This is the main part of a swivel bench vise: fixed jaw, guide for the moving jaw, and anvil. Origin: swivel axis at bench level; y points to the moving jaw.

- Base: flat rim at z 35, bore 112 mm; the body turns on it. A lock ring lies below z 29.
- Two M8 lock screws from above at x ±49, y 0, seated at z 43.5; collars 12.5 mm, heads 15.5 mm.
- Slide, 43.6 × 51.6 mm, underside z 44, passes right through.
- Screw nut on the floor at z 44: key 15.8 mm at y 42; two M8 screws from below at y −3 and 15, seated at z 31.
- Jaw plate 125 × 19 × 9 mm: face y 85, top z 174; M5 screws at x ±35, z 161.5, 9 mm deep.

Grip is 9 kN at z 164.5, or 24 kN if the handle is overpulled; the nut pulls forward with 10.4 kN. Fully open, the slide presses 8.6 kN on the floor's front end and on the roof at y −9. Anvil: flat, 60 mm square, 1,500 N. Workshop use; 5,000 a year.

Grip bends the jaw's neck, and the slide pries the tunnel open, so the body is ductile iron. It is sand cast on its side with a core for the tunnel.

The neck is 68 mm wide and about 33 mm thick. At the tunnel roof it carries 9 kN × 68.5 mm = 617 Nm, or about 50 MPa; at 24 kN this becomes 133 MPa.

The tunnel is finished to 44 × 52 mm, 0.4 mm over the slide each way. Between the guide faces it is relieved to 51 mm, so only the bands that guide are machined. The floor is 13 mm thick over the spigot and 9 mm at the shelf, which ends at y 83, 2 mm behind the gripping face.

The 111.6 mm spigot centres the body in the base. The anvil is 81 mm wide on a 22 mm roof. Its sides stop 2 mm short of the cutter that sinks the 13 mm lock seats from above.

CAD program (CadQuery, mm):

```python
"""Body."""

import cadquery as cq
from math import radians, tan

DRAFT, EDGE_R, SMALL_R, ROOT_R = 1.5, 2.5, 1.5, 4
STOCK = 2
FAR = 200  # reach of a cut that runs right through
BASE_H = 35
LIP_BORE = 112
FLANGE_R, FLANGE_Z, CROWN_Z = 66.5, 44, 48.5
SPIGOT_D, SPIGOT_Z = LIP_BORE - 0.4, 31
NECK_W, NECK_Y, BODY_REAR = 68, 40, -53
ANVIL_W, ANVIL_Z, ANVIL_T, ANVIL_FRONT, ANVIL_EDGE = 81, 118, 15, 36, 1
ANVIL_CLIP, REAR_CLIP, FRONT_CLIP, CLIP_R = 11.5, 14, 18, 3
GUTTER_Y, GUTTER_Z, GUTTER_R = 38.5, 119.5, 3  # the anvil's face runs out here, clear of the neck
FLOOR_Z, TUNNEL_W, TUNNEL_H = 44, 44, 52
RELIEF_W, RELIEF_Z = 51, (51, 85)
ROOF_Z, WALLS_FRONT = 112, 47
THROAT_Y, THROAT_Z, THROAT_R, SHELF_Y, SHELF_Z, CHEEK_Z = 74, 136, 10, 83, 60, 80
JAW_Y, JAW_TOP = 85, 174
PLATE_H = 19
PLATE_T = 9
PLATE_Z = JAW_TOP - PLATE_H / 2
WING_L, WING_DEPTH, WING_Z, WING_BLEND, WING_R = 122, 31, 144, 14, 6
BROW_Z, BROW_SLOPE, BROW_DEPTH, BROW_R = 170, 8, 46, 22
LEDGE = 6
LEDGE_Z = 148
SCREW_D = 5
SCREW_PITCH = 0.8
SCREW_SPAN = 70
SCREW_DROP = 3
SCREW_TAP = 10.5
SCREW_DRILL = 12
SCREW_X, SCREW_Z = (-SCREW_SPAN / 2, SCREW_SPAN / 2), PLATE_Z - SCREW_DROP
KEY_D = 16
KEY_Y = 42
FOOT_HOLE, FOOT_SCREW_Y = 9, (-3, 15)
LOCK_X = 49
LOCK_Z = 43.5
LOCK_H = 32.5
LOCK_HOLE = 8.5
LOCK_SEAT = 13
SLOPE = tan(radians(DRAFT))


def outline(*corners):
    """A sketch through corners (u, v), or (u, v, radius) where they are rounded."""
    clockwise = sum(p[0] * q[1] - q[0] * p[1] for p, q in zip(corners, corners[1:] + corners[:1])) < 0
    points = [cq.Vector(*c[:2]) for c in (corners[::-1] if clockwise else corners)]
    face = cq.Face.makeFromWires(cq.Wire.makePolygon(points, close=True))
    for u, v, *radius in corners:
        if radius:
            corner = min(face.Vertices(), key=lambda vertex: (vertex.Center() - cq.Vector(u, v)).Length)
            face = face.fillet2D(radius[0], [corner])
    return cq.Sketch().face(face.outerWire())


def both_sides(*corners):
    """An outline that is symmetric about u = 0, from its right half."""
    return outline(*corners, *[(-c[0], *c[1:]) for c in reversed(corners) if c[0]])


def drawn(profile, reach):
    """A side profile (y, z) that runs from the parting at x = 0 out to reach, with draft."""
    return cq.Workplane("YZ").placeSketch(profile).extrude(reach, taper=DRAFT)


def through(profile):
    """A front profile (x, z) that runs right through along y."""
    return cq.Workplane("XZ", origin=(0, FAR, 0)).placeSketch(profile).extrude(2 * FAR)


def turned(profile):
    """A profile (radius, z) revolved about the z axis."""
    return cq.Workplane("XZ").placeSketch(profile).revolve(360, (0, 0, 0), (0, 1, 0))


def drafted_sole(z, half_width):
    """The sand under a face that is machined at z: it leaves the stock, and draft from the parting."""
    ridge = z - STOCK - half_width * SLOPE
    return through(both_sides((0, ridge), (FAR, ridge + FAR * SLOPE), (FAR, -1)))


def on_plane(x):
    """Selects the jaw's edges that lie flat in the plane square to the x axis."""
    reach = 1.2 * FAR
    return cq.selectors.BoxSelector((x - 0.01, -reach, -reach), (x + 0.01, reach, reach), boundingbox=True)


def brow(side, depth):
    """The corners of a jaw's side profile from under its ledge, over the top to its back; side -1 is the fixed jaw."""
    fall = tan(radians(BROW_SLOPE))
    lip = PLATE_T - LEDGE
    return [(JAW_Y + side * lip, LEDGE_Z, ROOT_R), (JAW_Y + side * lip, BROW_Z + LEDGE * fall, ROOT_R),
            (JAW_Y + side * depth, BROW_Z - (depth - PLATE_T) * fall, BROW_R)]


def jaw_casting(side, profile):
    """The right half of a neck of that side profile, which blends into the wing behind the plate."""
    back, front = JAW_Y + side * WING_DEPTH, JAW_Y - side * WING_DEPTH
    wing = outline((back, WING_Z, WING_R), (back, FAR, WING_R), (front, FAR, WING_R), (front, WING_Z, WING_R))
    return (
        cq.Workplane("XY")
        .box(NECK_W / 2, 2 * FAR, 3 * FAR, centered=(False, True, True))
        .union(drawn(wing, WING_L / 2))
        .edges(on_plane(NECK_W / 2)).fillet(WING_BLEND)
        .intersect(drawn(profile, WING_L / 2 + 1))
        .edges(on_plane(NECK_W / 2)).edges("<Z").fillet(EDGE_R)
        .edges(on_plane(WING_L / 2)).fillet(SMALL_R)
    )


def tower_plan(half_width, front):
    """The body behind the neck, seen from above, with its rear corners clipped."""
    rear = BODY_REAR + (ANVIL_W / 2 - ANVIL_CLIP) * SLOPE
    clip = rear + REAR_CLIP * (half_width - ANVIL_W / 2 + ANVIL_CLIP) / ANVIL_CLIP
    return [(0, BODY_REAR), (ANVIL_W / 2 - ANVIL_CLIP, rear, CLIP_R), (half_width, clip, CLIP_R), *front]


def tunnel_core():
    """The section of the tunnel as cast: stock on the guides, and relieved between them."""
    guide, relief = TUNNEL_W / 2 - STOCK, RELIEF_W / 2
    low, high = FLOOR_Z + STOCK, FLOOR_Z + TUNNEL_H - STOCK
    return both_sides((0, low - guide * SLOPE), (guide, low, STOCK), (guide, RELIEF_Z[0] - 2), (relief, RELIEF_Z[0], SMALL_R),
                      (relief, RELIEF_Z[1], SMALL_R), (guide, RELIEF_Z[1] + 3), (guide, high, STOCK), (0, high + guide * SLOPE))


def anvil_casting():
    half, top, under = ANVIL_W / 2, ANVIL_Z + STOCK, ANVIL_Z - ANVIL_T
    front = [(half, ANVIL_FRONT - FRONT_CLIP, CLIP_R), (half - ANVIL_CLIP * 4 / 3, ANVIL_FRONT + FRONT_CLIP / 3), (0, ANVIL_FRONT + FRONT_CLIP / 3)]
    face = both_sides(*tower_plan(half, front))
    edge_plane = cq.Plane.named("XY", origin=(0, 0, ANVIL_Z - ANVIL_EDGE))
    block = cq.Workplane(edge_plane).placeSketch(face).extrude(-2 * ANVIL_T)
    bevel = cq.Workplane(edge_plane).placeSketch(face).extrude(ANVIL_EDGE + 2 * STOCK, taper=45)
    # it overhangs the walls
    anvil = block.union(bevel).intersect(through(
        both_sides((NECK_W / 2, under - ANVIL_T), (NECK_W / 2, under - ROOT_R, ROOT_R), (half + 1, under + 0.5),
                   (half + 1, top), (0, top + half * SLOPE))))
    for side in (-1, 1):
        anvil = anvil.cut(cq.Solid.makeCone(GUTTER_R, GUTTER_R + half * SLOPE, half,
                                            cq.Vector(0, GUTTER_Y, GUTTER_Z), cq.Vector(side, 0, 0)))
    return anvil


def body_casting():
    under, spigot, half = BASE_H - STOCK, SPIGOT_D / 2 + STOCK, NECK_W / 2
    sole = under - 1.5
    # crowned flange on its spigot
    flange = turned(outline((0, 0), (spigot, 0), (spigot, under - 1, STOCK), (FLANGE_R, under), (FLANGE_R, FLANGE_Z, EDGE_R), (0, CROWN_Z)))
    flange = flange.cut(drafted_sole(SPIGOT_Z, SPIGOT_D / 2))
    # walls of the tunnel
    walls = (
        cq.Workplane("XY", origin=(0, 0, FLANGE_Z))
        .placeSketch(both_sides(*tower_plan(half, [(half, WALLS_FRONT, WING_R), (0, WALLS_FRONT + half * SLOPE)])))
        .extrude(ROOF_Z - FLANGE_Z)
    )
    wall_roots = cq.selectors.BoxSelector((-half - 1, BODY_REAR - 1, FLANGE_Z), (half + 1, WALLS_FRONT + 2, CROWN_Z + 1), boundingbox=True)
    jaw = jaw_casting(-1, outline(*brow(-1, BROW_DEPTH), (NECK_Y, sole, ROOT_R), (SHELF_Y, sole, ROOT_R), (SHELF_Y, SHELF_Z, ROOT_R),
                                  (THROAT_Y, CHEEK_Z, THROAT_R), (THROAT_Y, THROAT_Z, THROAT_R)))
    return (
        flange.union(walls)
        .edges(wall_roots).fillet(ROOT_R)
        .union(anvil_casting())
        .union(jaw)
        .union(jaw.mirror("YZ"))
        .cut(through(tunnel_core()))
    )


def plate_seat(side):
    """The milled ledge of a jaw and the two tapped holes of its plate."""
    seat = cq.Workplane("XY", origin=(0, JAW_Y, JAW_TOP - PLATE_H)).box(FAR, 2 * PLATE_T, 2 * PLATE_H, centered=(True, True, False))
    hole = tapped_hole(SCREW_D, SCREW_PITCH, SCREW_TAP, SCREW_DRILL).rotate((0, 0, 0), (1, 0, 0), -90 * side)
    for x in SCREW_X:
        seat = seat.union(hole.translate((x, JAW_Y + side * PLATE_T, SCREW_Z)))
    return seat


def tapped_hole(d, pitch, tapped, drilled):
    """A blind thread along +Z, with the tap drill's hole and point behind it."""
    r = (d - pitch) / 2
    return turned(outline((0, 0), (d / 2, 0), (d / 2, tapped), (r, tapped), (r, drilled), (0, drilled + r / tan(radians(59)))))


body = body_casting()
# bearing face and spigot
body = body.cut(turned(outline((0, 0), (FAR, 0), (FAR, BASE_H), (SPIGOT_D / 2, BASE_H), (SPIGOT_D / 2, SPIGOT_Z), (0, SPIGOT_Z))))
# anvil face, left bare
body = body.cut(
    cq.Workplane("XY", origin=(0, ANVIL_FRONT + 1 - FAR, ANVIL_Z)).box(FAR, FAR, 2 * STOCK, centered=(True, False, False))
)
# guide of the slide
body = body.cut(
    cq.Workplane("XY", origin=(0, 0, FLOOR_Z)).box(TUNNEL_W, FAR, TUNNEL_H, centered=(True, True, False))
)
body = body.cut(plate_seat(-1))

lock = cq.Workplane("XY", origin=(0, 0, LOCK_Z)).pushPoints([(-LOCK_X, 0), (LOCK_X, 0)])
body = body.cut(lock.circle(LOCK_SEAT / 2).extrude(LOCK_H))
body = body.cut(lock.circle(LOCK_HOLE / 2).extrude(-LOCK_Z))
body = body.cut(cq.Workplane("XY").center(0, KEY_Y).circle(KEY_D / 2).extrude(FLOOR_Z))
body = body.cut(
    cq.Workplane("XY").pushPoints([(0, y) for y in FOOT_SCREW_Y]).circle(FOOT_HOLE / 2).extrude(FLOOR_Z)
)

result = body
```
